Four of these join the two plates of a dial gauge's gear movement, which makes 12,000 a year.

What each has to do:
- Keep the plates' facing sides 5.0 mm apart and parallel, since the gears' end play depends on it.
- Stay for good in the front plate: brass, 2 mm thick, 3 mm hole opened at 90° to 3.8 mm on its far side. A dial lies flat on that side.
- Locate the rear plate, which comes off for service: aluminium, 1.5 mm thick, 3 mm reamed hole. An M2 × 4 pan-head screw enters from behind.
- Clear the nearest wheel's teeth, 3.3 mm from the pillar's axis.

The gears load it with only a few newtons; the screw's pull is the larger force. The movement stays dry and closed.

One end is permanent and the other comes apart, so the pillar is riveted in front and tapped behind. Soft C260 brass spreads under the punch without cracking. The whole piece is turned from bar, and its two shoulders set the 5.0 mm spacing directly.

The body is 5 mm thick. That gives each plate a 1 mm wide shoulder round its 3 mm hole, and leaves 0.8 mm to the wheel's teeth.

In front, a spigot goes through the plate, and its end is spread into the 3.8 mm countersink, flush for the dial. It is turned straight, 2.98 mm thick and 2.15 mm long, since a head already spread to 3.8 mm could not enter the 3 mm hole. The 0.15 mm that stands out of the plate fills the countersink and the play in the hole. Behind, a 2.98 mm spigot locates the other plate. It is 1.3 mm long, 0.2 mm less than that plate, so the screw clamps the plate and not the spigot. The M2 thread is 5 mm deep in a 6 mm hole, and the screw engages 3.8 mm of it. The hole's full bore ends 0.3 mm before the riveted spigot. Only the drill's point, 0.5 mm long, runs 0.2 mm into the spigot's root, which leaves it solid where it is spread.

The part in CadQuery (millimetres):

```python
"""Pillar."""

import cadquery as cq

TIGHT = 0.02
M2 = 2
PITCH = {M2: 0.4}
PLATE_T = 2
RIVET_STOCK = 0.15  # stands out of the front plate, and is spread into its countersink
PILLAR_D = 5
PILLAR_L = 5
SPIGOT_D = 3
SPIGOT_L = 1.3
PILLAR_THREAD_L = 5
PILLAR_HOLE_L = 6

length = PILLAR_L
sheet = PLATE_T

# drawn as turned: the upper spigot is then riveted into the front plate, the lower one locates the rear plate
post = (
    cq.Workplane("XY")
    .circle(PILLAR_D / 2)
    .extrude(length)
    .faces(">Z").workplane()
    .circle((SPIGOT_D - TIGHT) / 2)
    .extrude(sheet + RIVET_STOCK)
    .faces("<Z").workplane()
    .circle((SPIGOT_D - TIGHT) / 2)
    .extrude(SPIGOT_L)
    # blind tapped hole
    .faces("<Z").workplane()
    .hole(M2, PILLAR_THREAD_L)
    .faces("<Z").workplane()
    .hole(M2 - PITCH[M2], PILLAR_HOLE_L)
)

result = post
```
